- Inner half of a water cannon's swivel: water runs through it, and the outer half turns round it.
- Datum: the housing's face; distances run away from the welded pipe.
- Pipe: 88.9 mm with a 5.5 mm wall, welded on at -24 mm. It is the inlet in the pan swivel and the outlet in the tilt swivel.
- Stop ring: -16 to -8 mm, with a 96.3 mm bore and a flat 44.3 mm from the axis.
- V-ring, size 90: sits on an 88 mm diameter, against the stop ring at -8 mm, and seals on the housing's face.
- Bearings: 75 mm bore, at 6 to 22 and 60 to 76 mm. A worm wheel between them has a 4 × 4 × 32 mm key, centred at 41 mm.
- An O-ring in the outer half seals on a 75 mm diameter at 85 mm. The spigot must end before 94 mm.
- Loads: 3,600 N of recoil, parallel to the axis and 151 mm off it, or across it at -100 mm; 12 bar, which pulls the halves apart with 5.3 kN; 120 N·m from the wheel.
- 200 a year.

The same surface carries bearings and a water seal, so it must not rust. The spigot is turned from stainless 304, which also welds to the pipe.

The bore narrows from 77.9 mm at the weld to 68 mm, on a taper to spare the flow. That leaves a 3.5 mm wall under the 75 mm seat. At worst, recoil bends it with 3,600 × 0.151 = 544 N·m, or 41 MPa.

An 88 mm shoulder at 6 mm locates the first bearing. Behind the second, a groove 1.5 mm deep takes a circlip. The 5.3 kN of water thrust alone presses on it with about 15 MPa.

The key's seat is 2 mm deep and leaves 1.5 mm of wall. A 96 mm seat with a milled flat keeps the stop ring from turning. The free end is tapered to 73 mm, so it enters the O-ring without cutting it.

CAD program (OpenSCAD, mm):

```openscad
// Spigot.

$fn = 192;

eps = 0.01;

PRESS = 0.02;  // the key's seat is this much narrower than the key

PIPE_D = 88.9;
HEAVY_WALL = 5.5;
HEAVY_BORE = PIPE_D - 2 * HEAVY_WALL;
SPIGOT_END = -24;
SPIGOT_D = 75;
SPIGOT_BORE = 68;
RACE_W = 16;
RACE_Z = [6, 60];
WORM_Z = 41;
STOP_RING_Z = [-16, -8];
RING_SEAT = 96;
RING_FLAT = 44.2;

function toward(a, b, distance) = a + distance * (b - a) / norm(b - a);

// Profile to revolve about Z, through [diameter, z] or [diameter, z, chamfer].
module half_section(corners) {
    n = len(corners);
    p = [for (c = corners) [c[0] / 2, c[1]]];
    polygon([
        for (i = [0 : n - 1])
            each len(corners[i]) > 2
                ? [toward(p[i], p[(i + n - 1) % n], corners[i][2]),
                   toward(p[i], p[(i + 1) % n], corners[i][2])]
                : [p[i]]
    ]);
}

// Cutter for a key's P9 seat, from its floor outwards, on the +X side of a shaft.
module keyseat(radius, width, length, z, depth, tight = PRESS) {
    w = width - tight;
    translate([radius, 0, z])
        rotate([90, 0, 90])
            linear_extrude(depth)
                hull()
                    for (s = [-1, 1])
                        translate([0, s * (length - w) / 2])
                            circle(d = w);
}

d = SPIGOT_D - 0.02;
clip = RACE_Z[1] + RACE_W;

difference() {
    rotate_extrude()
        half_section([
            [HEAVY_BORE, SPIGOT_END],
            [PIPE_D, SPIGOT_END],
            [PIPE_D, -19],
            [99.5, -19, 0.5],
            [99.5, STOP_RING_Z[0]],
            [RING_SEAT, STOP_RING_Z[0]],
            [RING_SEAT, STOP_RING_Z[1], 0.5],
            [88, STOP_RING_Z[1]],
            [88, RACE_Z[0], 1.5],
            [d, RACE_Z[0]],
            [d, clip],
            [72, clip],
            [72, clip + 2.65],
            [d, clip + 2.65],
            [d, 90],
            [73, 93],
            [SPIGOT_BORE, 93, 0.5],
            [SPIGOT_BORE, -8]
        ]);

    keyseat(SPIGOT_D / 2 - 2, 4, 32, WORM_Z, 4);

    translate([RING_FLAT, -25, STOP_RING_Z[0]])
        cube([50 - RING_FLAT, 50, STOP_RING_Z[1] - STOP_RING_Z[0] + eps]);
}
```
